Four of these close the bearings of a car's steering joint, so 120,000 a year. Each sits in a 15 H7 bore through a fork's ear, from 13.5 to 21 mm from the joint's centre, and must not turn there. Its outer end stays below the ear's face, so that ear metal can be driven over its edge.

Inside runs a 10.165 mm trunnion, ending 18.95 mm out, on 24 needles of 1.5 x 6.8 mm with 0.3 mm eased ends and, while the cup is still loose, 0.035 mm of play. The load is 7.9 kN sideways, centred 15.5 mm out, and the trunnion's end should press lightly on the cup. Toward the centre follow a washer, 14 x 0.4 mm, and a rubber ring, 14.3 mm outside and 3 mm tall. The cup must hold all this as one greased unit before fitting, and come no nearer the centre than 8 mm.

Trunnion, two needles and play add up to a 13.2 mm race. I deep draw the cup from 1 mm 16MnCr5 strip, case harden it and grind the outside to 15.04 h6, which gives 0.011 to 0.040 mm of interference in the ear. That closes the race by 0.01 to 0.03 mm, so the needles run with 0.005 to 0.025 mm of play.

The race runs from 12 to 19 mm, so the needles have 0.2 mm of end play. At 12 mm the bore steps out to 14.1 mm: the washer lies on the step, and the rubber ring is squeezed into the rim. The rim is ironed to 0.47 mm and left soft, so that it can curl inward over the ring to a 12.2 mm opening.

The floor is coined to a 0.1 mm crown, so the trunnion bears only at the middle, where friction has little leverage. Outside, the end lies 20 mm out, 1 mm below the ear's face, with a 1.3 mm round corner for the ear metal to grip.

The part in CadQuery (millimetres):

```python
"""Bearing cup."""

import cadquery as cq

CUP_D, CUP_END, CUP_MOUTH, CUP_CORNER = 15, 20, 8.5, 1.3
FLOOR_D, FLOOR_RAMP, FLOOR_SINK, FLOOR_DISH = 10, 0.4, 0.3, 0.1  # coined into the cup's end
CUP_PRESS = 0.04  # the largest interference of the h6 cup in the H7 ear bore
CUP_SHEET, CUP_BORE = 1, 13.2
RACE_START, RACE_END = 12, CUP_END - CUP_SHEET  # the needles keep 0.2 of end play
RIM_BORE, CURL_R, CURL_D = 14.1, 0.7, 12.2  # the soft rim, ironed to half the wall and curled over the seal
RIM_T = (CUP_D + CUP_PRESS - RIM_BORE) / 2


def dish_radius(r):
    """Radius of a floor that is dished by FLOOR_DISH over the radius r."""
    return (r**2 + FLOOR_DISH**2) / (2 * FLOOR_DISH)


bend = CUP_MOUTH + RIM_T + CURL_R
r = RIM_BORE / 2 + RIM_T
curl_x = RIM_BORE / 2 - CURL_R
sink_r = FLOOR_D / 2 - FLOOR_RAMP
race_corner = CUP_CORNER - CUP_SHEET

result = (
    cq.Workplane("XZ")
    # Sunk floor, raised ring and wall
    .moveTo(0, CUP_END - FLOOR_SINK - FLOOR_DISH)
    .radiusArc((sink_r, CUP_END - FLOOR_SINK), -dish_radius(sink_r))
    .lineTo(FLOOR_D / 2, CUP_END)
    .lineTo(r - CUP_CORNER, CUP_END)
    .tangentArcPoint((r, CUP_END - CUP_CORNER), relative=False)
    .lineTo(r, bend)
    # Curled rim
    .tangentArcPoint((curl_x, CUP_MOUTH), relative=False)
    .lineTo(CURL_D / 2, CUP_MOUTH)
    .lineTo(CURL_D / 2, CUP_MOUTH + RIM_T)
    .lineTo(curl_x, CUP_MOUTH + RIM_T)
    .tangentArcPoint((RIM_BORE / 2, bend), relative=False)
    # Step from the thin rim, race and crowned floor
    .lineTo(RIM_BORE / 2, RACE_START)
    .lineTo(CUP_BORE / 2, RACE_START)
    .lineTo(CUP_BORE / 2, RACE_END - race_corner)
    .tangentArcPoint((CUP_BORE / 2 - race_corner, RACE_END), relative=False)
    .lineTo(FLOOR_D / 2, RACE_END)
    .radiusArc((0, RACE_END - FLOOR_DISH), dish_radius(FLOOR_D / 2))
    .close()
    .revolve(360, (0, 0, 0), (0, 1, 0))
)
```
